A second laboratory shaker can stand on the first, on two steel rails screwed to the lower one's roof. Something soft must lie between each rail and the painted roof, because both machines shake for days.

- Rail: its flat foot is 46 mm wide and 616 mm long. Across it, measure from the outer face of its upright leg.
- Roof: flat as far as 44 mm from that face.
- Screws: 4.2 mm, through rail and roof, 27 mm from the face and 200 mm to each side of mid-length.
- Load: 350 N at each of two stops on the rail. A stop is 20 mm across and 50 mm along, centred 14 mm from the face and 278 mm from mid-length.
- Exposure: room air and wiping with 70% ethanol.
- Number: 800 a year.

The pad is a plain strip, die-cut from 3 mm EPDM sheet. EPDM stands up to ethanol and air, and a steel-rule die suits 800 flat pieces a year.

It is 38 mm wide and 596 mm long. That keeps it 4 mm inside the rail's long edges and 10 mm inside its ends, so that rubber pressed outward stays under the steel. It also keeps the pad on the flat of the roof.

The load is worst under the stops. If the rail spread nothing, 350 N would press on the 20 × 45 mm of pad below each stop: 350 / 900 = 0.39 MPa, which is modest for solid rubber. The rail in fact spreads it further.

Two 5 mm holes clear the 4.2 mm screws, so the threads don't drag the rubber round as they go in. The screws also hold the pad in place, and it needs no adhesive.

The model, in build123d:

```python
"""Rail pad."""

from build123d import *

UP = (0, 0, 1)
SIDES = (-1, 1)
CUT = Mode.SUBTRACT
DEPTH = 620
RAIL_W = 46
RAIL_L = DEPTH - 4
RAIL_PAD = 3
RAIL_HOLES = [(RAIL_W / 2 + 4, s * 200, 0) for s in SIDES]


def on(point, way=UP):
    """The place at a point whose z runs along a way."""
    return Plane(point, z_dir=way).location


def block(x, y, z, mode=Mode.ADD):
    """A box between two values on each axis."""
    with Locations((sum(x) / 2, sum(y) / 2, sum(z) / 2)):
        Box(*(abs(b - a) for a, b in (x, y, z)), mode=mode)


def holes(d, points, way=UP, reach=12):
    """Holes that reach to both sides of their points."""
    with Locations(*[on(p, way) for p in points]):
        Cylinder(d / 2, 2 * reach, mode=CUT)


with BuildPart() as part:
    block((4, RAIL_W - 4), (10 - RAIL_L / 2, RAIL_L / 2 - 10), (-RAIL_PAD, 0))
    holes(5, RAIL_HOLES)

result = part.part
```
